The upper run of a patrol robot's rubber track lies on rollers, and each needs a fixed axle standing out from the hull. The hull's side is an 8 mm aluminium plate with a 16.3 mm hole, reachable from inside. Measured from its outer face, the roller's two bearings (15 mm bore) and the sleeve between them occupy 45 to 125 mm, and a cap with an 8.5 mm hole must clamp their inner rings from the outer end. Going astern at full torque, the track bends over the roller and loads it with up to 500 N, 85 mm from the plate. Expect spray and mud, and 240 pieces a year.

An overhung axle needs a broad foot on a soft plate. I turn it from C45 with a collar 36 mm across and 5 mm thick, which is pulled against the hull by an M12 thread from inside. A 16 mm pilot centres it in the hole, and two flats, 32 mm apart, take a spanner.

From the collar a 20 mm neck runs out to 45 mm, where its shoulder stops the first inner ring. At the neck's root the load makes 500 N x 80 mm = 40 N m, or 51 MPa. The bearing seat is 14.99 mm, so rings slip on by hand; at its shoulder 20 N m give 60 MPa.

The seat ends at 124.5 mm, half a millimetre short of the rings, so the cap clamps them and not the axle. An M8 thread in the end takes its screw. Zinc plating suits the wet.

CAD program (CadQuery, mm):

```python
"""Roller axle, along z. z counts from the robot's middle plane: the hull's outer face lies at z = 190, and the roller beyond it."""

import cadquery as cq

LEAD_IN = 0.5
SLIP_FIT = 0.01  # comes off a shaft that a bearing slips onto (g6)
HULL_T = 8  # the hull's sides: about 80 MPa round an axle whose wheel takes a knock of 1000 N
TRACK_Y = 275
WHEEL_W = 86
WHEEL_Y = TRACK_Y - WHEEL_W / 2
BEARING_6202 = (15, 35, 11, 21.4)
BEARING_SUNK = 3
SEAT_Y = WHEEL_Y + BEARING_SUNK  # where an axle's bearing seat begins
SEAT_L = WHEEL_W - 2 * BEARING_SUNK
NECK_D, COLLAR_D, COLLAR_T = 20, 36, 5  # of pins and axles
FLAT_DEPTH = 2
STUB_PILOT, STUB_THREAD, STUB_L = 16, 12, 19  # the end that is bolted through a plate
HULL_Y = 190

STUB_RELIEF, STUB_RELIEF_D = 2.5, 9.5
TAP_HOLE = {6: 20, 8: 24, 12: 24}  # depth of the drilled holes in the ends of pins

face = HULL_Y
back = face - HULL_T
start = back - STUB_L
collar_end = face + COLLAR_T
seat_d = BEARING_6202[0] - SLIP_FIT
seat_end = SEAT_Y + SEAT_L - 0.5

# Half the section of the turned piece; corners get a lead-in, except at the end of the thread
section = [
    (0, start),
    # M12 thread, relief and pilot
    (STUB_THREAD / 2 - LEAD_IN, start),
    (STUB_THREAD / 2, start + LEAD_IN),
    (STUB_THREAD / 2, back - STUB_RELIEF),
    (STUB_RELIEF_D / 2, back - STUB_RELIEF),
    (STUB_RELIEF_D / 2, back + 0.5),
    (STUB_PILOT / 2 - LEAD_IN, back + 0.5),
    (STUB_PILOT / 2, back + 0.5 + LEAD_IN),
    (STUB_PILOT / 2, face),
    # collar
    (COLLAR_D / 2 - LEAD_IN, face),
    (COLLAR_D / 2, face + LEAD_IN),
    (COLLAR_D / 2, collar_end - LEAD_IN),
    (COLLAR_D / 2 - LEAD_IN, collar_end),
    # neck
    (NECK_D / 2, collar_end),
    (NECK_D / 2, SEAT_Y - LEAD_IN),
    (NECK_D / 2 - LEAD_IN, SEAT_Y),
    # bearing seat
    (seat_d / 2, SEAT_Y),
    (seat_d / 2, seat_end - LEAD_IN),
    (seat_d / 2 - LEAD_IN, seat_end),
    (0, seat_end),
]
pin = cq.Workplane("XZ").polyline(section).close().revolve(360, (0, 0, 0), (0, 1, 0))

# Flats on both sides of the collar
flats = (
    cq.Workplane("XY", origin=(0, 0, face))
    .pushPoints([(0, -COLLAR_D / 2), (0, COLLAR_D / 2)])
    .rect(COLLAR_D, 2 * FLAT_DEPTH)
    .extrude(COLLAR_T)
)
pin = pin.cut(flats)

# Drilled hole in the outer end
pin = pin.faces(">Z").workplane(origin=(0, 0, seat_end)).hole(8, TAP_HOLE[8])

result = pin
```
